- What it does: seals a motor's power lead where it enters a plastic outlet box.
- Datum: outside foot of the box's front wall y = 0, y inward; z = 0 on the metal housing below.
- Lead: 7.5 mm round jacket, centre at z = 5.6.
- Wall: 1.8 mm thick and leaning with its draft, so it lies within y = 0 to 2.4. Its opening has a round top 9.8 mm wide, centred on the lead, and is open downward, 0.25 mm wider a side at z = 1.
- Below: a gasket with its top at z = 1 and a bead 0.3 mm proud.
- Inside the box: roof at z = 10.7; a steel clamp from y = 4.8, which takes the lead's pull.
- The box is pressed down over the fitted bush and lead.
- IP67, oil mist, about 100 °C.
- 20,000 a year.

A round lead has to seal in an opening that is flat at the bottom, so the bush takes the opening's arch shape outside and the lead's round shape inside. Moulded NBR suits oil mist and makes both in one piece.

The arch is 10.2 mm wide in a 9.8 mm opening, and the bore is 7.4 mm on a 7.5 mm jacket. The rubber between them goes from 1.4 to 1.15 mm, a squeeze of 18%. From below, the gasket's bead presses on its flat foot.

Behind the wall a collar 11.6 mm wide and 2 mm long keeps the bush from being drawn out. It ends at y = 4.4, ahead of the clamp, and at z = 10.65, just under the roof. In front, a 0.6 mm round lip of 9.1 mm stands in the opening's mouth.

The mould parts at the collar's inner end, so one half forms every sealing face and no flash crosses them.

The model, in FreeCAD:

```python
"""Power bush."""

import FreeCAD as App
import Part
from FreeCAD import Vector

OUTLET_WALL = 1.8
GASKET_SET = 1
POWER_LEAD, POWER_LEAD_H, POWER_ARCH = 7.5, 5.6, 9.8
COLLAR_L = 2
COLLAR_LIP = 0.9
BUSH_SQUEEZE = 0.2


def arch(x, y, centre, width):
    """The opening of a lead's bush in a plane across the outlet; it widens toward the gasket."""
    left, right = Vector(x - width / 2, y, centre), Vector(x + width / 2, y, centre)
    top = Part.Arc(left, Vector(x, y, centre + width / 2), right).toShape()
    sides = Part.makePolygon([
        right,
        Vector(right.x + 0.25, y, GASKET_SET),
        Vector(left.x - 0.25, y, GASKET_SET),
        left,
    ])
    return Part.Face(Part.Wire([top] + sides.Edges))


WALL_REACH = OUTLET_WALL + 0.6  # the drafted front wall, from its foot outside to its head inside
lead = POWER_LEAD
centre = POWER_LEAD_H
width = POWER_ARCH
nose = 0

rubber = arch(0, 0.6, centre, width + 2 * BUSH_SQUEEZE).extrude(Vector(0, WALL_REACH - 0.6, 0))

collar_w = width + 2 * COLLAR_LIP
collar = Part.makeBox(
    collar_w, COLLAR_L, centre + width / 2 + 0.15 - GASKET_SET,
    Vector(-collar_w / 2, WALL_REACH, GASKET_SET),
)
collar = collar.makeFillet(0.5, [e for e in collar.Edges if e.BoundBox.YLength > COLLAR_L / 2])

plug = Part.makeCylinder(
    min(width / 2 - 0.15, centre - GASKET_SET - 0.05), nose + 0.6,
    Vector(0, -nose, centre), Vector(0, 1, 0),
)
bore = Part.makeCylinder(lead / 2 - 0.05, 20, Vector(0, -10, centre), Vector(0, 1, 0))

rubber = rubber.fuse([collar, plug]).removeSplitter()
result = rubber.cut(bore).removeSplitter()
Part.show(result)
```
